The bottom of a cable reel that winds in wet cable. Places are (from the middle, back from the reel's front), in mm.

- Side walls: inner faces at ±235. M4 screws come in from outside, 13 above the underside, at 62.5, 292.5 and 427.5 from the front.
- Front panel: its side flanges fill the corners up to 24 from the front.
- Castor bolts pass the walls at 493 from the front, 10 above the underside, with nuts inside.
- Two stiff bars lie on top, across the reel, centred at 60 and 390. Feet, M8, at (±165, 50); handle, M5, at (±85, 70) and (±85, 400); front bar's ends, M5, at (±222, 50) and (±222, 70).
- Each foot pushes up with 120 N, which must reach the walls.
- Water must run out.
- Depth available: 540. 200 a year.

The bars span the width, so the floor itself can be thin: 1.52 mm 5052, laser-cut, folded to a tray and powder coated.

A 24 mm flange on each side carries pressed-in M4 nuts, so the wall screws need no spanner inside. The flanges run from 28.5 to 457.5 mm behind the front. They clear the front panel's flanges by 4.5 mm and stop well before the castor nuts.

Foot load goes into the front bar and returns to the floor's edge through the screws at ±222, only 13 mm from the wall. Between the screw holes 27 mm of the bar's 38 mm width remain, and 120 N x 13 mm bend this strip of sheet to about 150 MPa. Screws further in would lengthen that lever.

Twelve 10 mm holes, spread between and behind the bars, drain the cable's water.

CAD program (build123d, mm):

```python
"""Floor panel. Its underside is z = 0; y = 0 is its front edge, 2.5 behind the reel's front."""

from functools import cache
from build123d import *

X, Y, Z = Vector(1, 0, 0), Vector(0, 1, 0), Vector(0, 0, 1)
SIDES = (1, -1)  # right, then left, seen from the reel's front
CLEAR = {2: 2.4, 2.5: 2.9, 3: 3.4, 4: 4.5, 5: 5.5, 6: 6.6, 8: 9, 10: 10.5}
STACK_PITCH = 64
STACK_HOLES = [(a * STACK_PITCH / 2, b * STACK_PITCH / 2) for a in SIDES for b in SIDES]
REEL_HALF = 235
REEL_LOW = 45
REEL_TOP = 520
REEL_SILL = 312
REEL_BROW = 125
REEL_DEEP = 540
PANEL_T, FLANGE, FLANGE_HOLE, BROW_LIP, SILL_LIP = 1.52, 24, 13, 45, 20
CRANK_Z = 300
CRANK_CLIPS = (-50, 50)
FOOT_X = 165
FOOT_Y = 50
HANDLE_SCREWS = [(s * 85, y) for s in SIDES for y in (70, 400)]
FLOOR_BARS = (60, 390)
FLOOR_BAR_SCREWS = [(a * 222, b * 10) for a in SIDES for b in SIDES]  # the floor's edges hang on the ends of the front bar, which the feet push up
FLOOR_DRAINS = [(x, y) for x in (-140, 0, 140) for y in (110, 225, 340, 470)]
HOOD_Z = 113
HOOD_HALF = 135
HOOD_HIGH = 47
HOOD_SCREWS = [(x, s * (HOOD_HIGH + 11.5)) for x in (-110, 0, 110) for s in SIDES] + [(s * (HOOD_HALF + 11.5), 0) for s in SIDES]
REEL_STACK, RELAY_AT, SWITCH_AT, INLET_AT, AERIAL_AT = (-85, 0), (55, 18), (108, 20), (108, -20), (5, 28)  # from the hood's middle
RELAY_SCREWS = [(s * 22, 0) for s in SIDES]
STOP_AT = (120, 420)  # on the back panel
PANELS = {
    "front": dict(length=REEL_SILL - REEL_LOW, lips=(SILL_LIP, 0), flange=(4, 263), screws=(30, 235)),
    "floor": dict(length=REEL_DEEP - 5, lips=(0, 0), flange=(26, 455), screws=(60, 290, 425)),
    "back": dict(length=REEL_TOP - BROW_LIP - REEL_LOW - 0.5, lips=(0, 0), flange=(30, 425), screws=(80, 390)),
    "top": dict(length=REEL_DEEP - REEL_BROW, lips=(BROW_LIP, BROW_LIP), flange=(4, 411), screws=(45, 370)),
}
FLOOR_FROM = 2.5
CLINCH_HOLE = {3: 4.2, 4: 5.4, 10: 14}


def at(point, z=Z, x=None):
    """A place: its origin, its z and, where it matters, its x."""
    return Plane(origin=Vector(point), z_dir=z, x_dir=x).location


def half_section(points):
    """The half section (r, z) of a round piece; a third number chamfers that corner."""
    corners = []
    for before, here, after in zip([points[-1], *points], points, [*points[1:], points[0]]):
        spot = Vector(here[:2])
        corners += [spot + (Vector(to[:2]) - spot).normalized() * here[2] for to in (before, after)] if len(here) > 2 else [spot]
    with BuildSketch(Plane.XZ) as section:
        Polygon(*corners, align=None)
    return section.sketch


def turn(*points, mode=Mode.ADD):
    """Revolves a half section about z."""
    return revolve(half_section(points), Axis.Z, mode=mode)


def rod(start, way, d, length, mode=Mode.ADD):
    with Locations(at(start, way)):
        Cylinder(d / 2, length, align=(Align.CENTER, Align.CENTER, Align.MIN), mode=mode)


def block(xs, ys, zs, mode=Mode.ADD):
    with Locations((min(xs), min(ys), min(zs))):
        Box(*(max(v) - min(v) for v in (xs, ys, zs)), align=Align.MIN, mode=mode)


def bore(spots, way, *steps, lead=0):
    """Round holes in a face that looks along way; each step is (diameter, depth), and lead chamfers the mouth."""
    points, top = [(0, 0)], 0
    for d, depth in steps:
        points += [(d / 2, -top), (d / 2, -depth)]
        top = depth
    if lead:
        points[1:2] = [(steps[0][0] / 2 + lead, 0), (steps[0][0] / 2, -lead)]
    drill = turn(*points, (0, -top), mode=Mode.PRIVATE)
    with Locations(*[at(spot, way) for spot in spots]):
        add(drill, mode=Mode.SUBTRACT)


def prism(outline, axis, start, end, mode=Mode.ADD):
    """Extrudes an outline between two places on an axis; it is drawn in (y, z) for X, in (x, z) for Y and in (x, y) for Z."""
    plane = Plane.YZ if axis == X else Plane.XZ if axis == Y else Plane.XY
    return extrude(Location(axis * start) * (plane * outline), end - start, dir=axis, mode=mode)


def bend_section(centre, t, toward):
    """A quarter bend of inside radius t, whose outside faces the corner toward (1 or -1, 1 or -1)."""
    with BuildSketch() as section:
        with Locations(centre):
            Circle(2 * t)
            Circle(t, mode=Mode.SUBTRACT)
            with Locations((toward[0] * t, toward[1] * t)):
                Rectangle(2 * t, 2 * t, mode=Mode.INTERSECT)
    return section.sketch


def turned_about(centre, spots):
    return [(centre[0] + a, centre[1] + b) for a, b in spots]


FLOOR_BOLTS = turned_about((0, FLOOR_BARS[0]), FLOOR_BAR_SCREWS)


def panel_holes(name):
    """The holes (x, y, d) in a panel's face."""
    if name == "floor":
        holes = [(s * FOOT_X, FOOT_Y, CLEAR[8]) for s in SIDES] + [(*p, CLEAR[5]) for p in HANDLE_SCREWS + FLOOR_BOLTS] + [(*p, 10) for p in FLOOR_DRAINS]
        return [(x, y - FLOOR_FROM, d) for x, y, d in holes]
    if name == "back":
        holes = [(*SWITCH_AT, 19.2), (*INLET_AT, 20.2), (*AERIAL_AT, 12.2)] + [(*p, CLINCH_HOLE[3]) for p in turned_about(REEL_STACK, STACK_HOLES)]
        holes += [(*p, CLINCH_HOLE[4]) for p in turned_about(RELAY_AT, RELAY_SCREWS) + HOOD_SCREWS]
        holes = [(x, z + HOOD_Z, d) for x, z, d in holes] + [(*STOP_AT, 22.3)] + [(x, CRANK_Z, CLEAR[4]) for x in CRANK_CLIPS]
        return [(x, z - REEL_LOW, d) for x, z, d in holes]
    return []


def tray(name):
    """A panel with its outside on z = 0 and its flanges up, bent at a radius of one thickness."""
    panel, t = PANELS[name], PANEL_T
    (start, end), length, half = panel["lips"], panel["length"], REEL_HALF - 2 * t
    block((-half, half), (2 * t * bool(start), length - 2 * t * bool(end)), (0, t))
    for s in SIDES:
        prism(bend_section((s * half, 2 * t), t, (s, -1)), Y, *panel["flange"])
        block((s * (half + t), s * REEL_HALF), panel["flange"], (2 * t, FLANGE))
        bore([(s * REEL_HALF, y, FLANGE_HOLE) for y in panel["screws"]], X * s, (CLINCH_HOLE[4], t))
    for lip, edge, s in ((start, 0, -1), (end, length, 1)):
        if lip:
            prism(bend_section((edge - s * 2 * t, 2 * t), t, (s, -1)), X, -half + 0.2, half - 0.2)
            block((-half + 0.2, half - 0.2), (edge - s * t, edge), (2 * t, lip))
    for x, y, d in panel_holes(name):
        rod((x, y, 0), Z, d, t, Mode.SUBTRACT)


@cache
def make_floor_panel():
    with BuildPart() as panel:
        tray("floor")
    return panel.part


result = make_floor_panel()
```
